- Closes the round well in a camera arm's elbow, over screw heads and thin cables.
- The well is Ø52 and 17 mm deep, in a flat face of Ø62; its mouth is sharp, without a chamfer. Take that face as z = 0, outward positive.
- Cables cross the well about 11 mm below the face; keep everything above z = −9.
- It must come off by hand, without tools, whenever the cables are checked, and must stay on while the arm swings at 90°/s in any position.
- No load but its own weight and a passing hand. Dry studio, some dust.
- Plainly visible; the arm round it is black anodised aluminium.
- 100 a year.

A cap that opens by hand can hold by friction alone. I give it a short spigot with an O-ring: the groove leaves 1.2 mm for a 1.5 mm cord, a squeeze of one fifth, which holds the cap and keeps dust out. The cord stands 0.3 mm proud of the bore, so the well's sharp mouth would shave it at each closing: I ask the designer of the forearm, which has the well, for a 0.5 mm chamfer there, to Ø53. It ends above the cord's groove, and the rim, which sits on the face out to Ø54, still covers it.

The spigot is 51.9 mm across and 4 mm long, so it ends well above the cables. I hollow it to 46 mm to save weight, with 1.8 mm of wall left under the groove.

The rim is Ø57: it covers the well's edge and stays inside the flat face. A 0.5 mm chamfer under it would be too little for a fingernail. The squeezed cord presses on the well with about 1 N/mm, some 155 N round its 163 mm, so the cap grips with about 80 N dry (friction 0.5) or 30 N greased (0.2). Levered up at one side that takes half, 40 or 15 N, and a nail slips off so small a bevel. So the rim has a square step under it all round, 1 mm high and 1.5 mm deep (to Ø54), and the O-ring gets a smear of silicone grease: a nail gets behind the edge and has only the 15 N to lift. The cap weighs 17 g, or 0.2 N, so the greased grip of 30 N still holds it in any position and swing. The disc is 2 mm thick with a slightly raised border.

All of it is round, so I turn it from 6061-T6 bar in two chuckings and anodise it black.

The part in build123d (millimetres):

```python
"""Elbow cap."""

from build123d import *

LEAD = 0.4


def chamfered(profile):
    """A turned profile of (diameter, z) or (diameter, z, chamfer) as plain (radius, z) corners."""
    corners, out = [Vector(p[0] / 2, p[1]) for p in profile], []
    for k, (p, here) in enumerate(zip(profile, corners)):
        sides = (corners[k - 1], corners[(k + 1) % len(corners)]) if len(p) > 2 else ()
        out += [here + (side - here).normalized() * p[2] for side in sides] or [here]
    return [(p.X, p.Y) for p in out]


def half_section(profile):
    with BuildSketch(Plane.XZ) as sketch:
        with BuildLine():
            Polyline(*chamfered(profile), close=True)
        make_face()
    return sketch.sketch


HUB_WELL = (52, 17)
CAP_GROOVE = (-3, 2.15, 1.2)  # its O-ring is greased, or the cap sits too fast for a hand
NAIL_STEP = (1, 1.5)  # under the rim: height, depth


def push_cap_profile(bore, rim, hollow=0):
    """z = 0 on the face that the cap covers; a nail lifts it by the step under its rim."""
    high, deep = NAIL_STEP
    floor = [(0, 0), (hollow, 0), (hollow, -4)] if hollow else [(0, -4)]
    return [*floor, (bore - 0.1, -4, LEAD), (bore - 0.1, 0), (rim - 2 * deep, 0), (rim - 2 * deep, high), (rim, high), (rim, 2.5, 1), (rim - 7, 2.5), (rim - 8, 2), (0, 2)]


elbow_cap_profile = push_cap_profile(HUB_WELL[0], 57, HUB_WELL[0] - 6)
profile = elbow_cap_profile
bore = HUB_WELL[0]

z, width, depth = CAP_GROOVE
with BuildPart() as cap:
    revolve(half_section(profile), Axis.Z)
    revolve(half_section([(bore - 2 * depth, z), (bore, z), (bore, z + width), (bore - 2 * depth, z + width)]), Axis.Z, mode=Mode.SUBTRACT)

result = cap.part
```
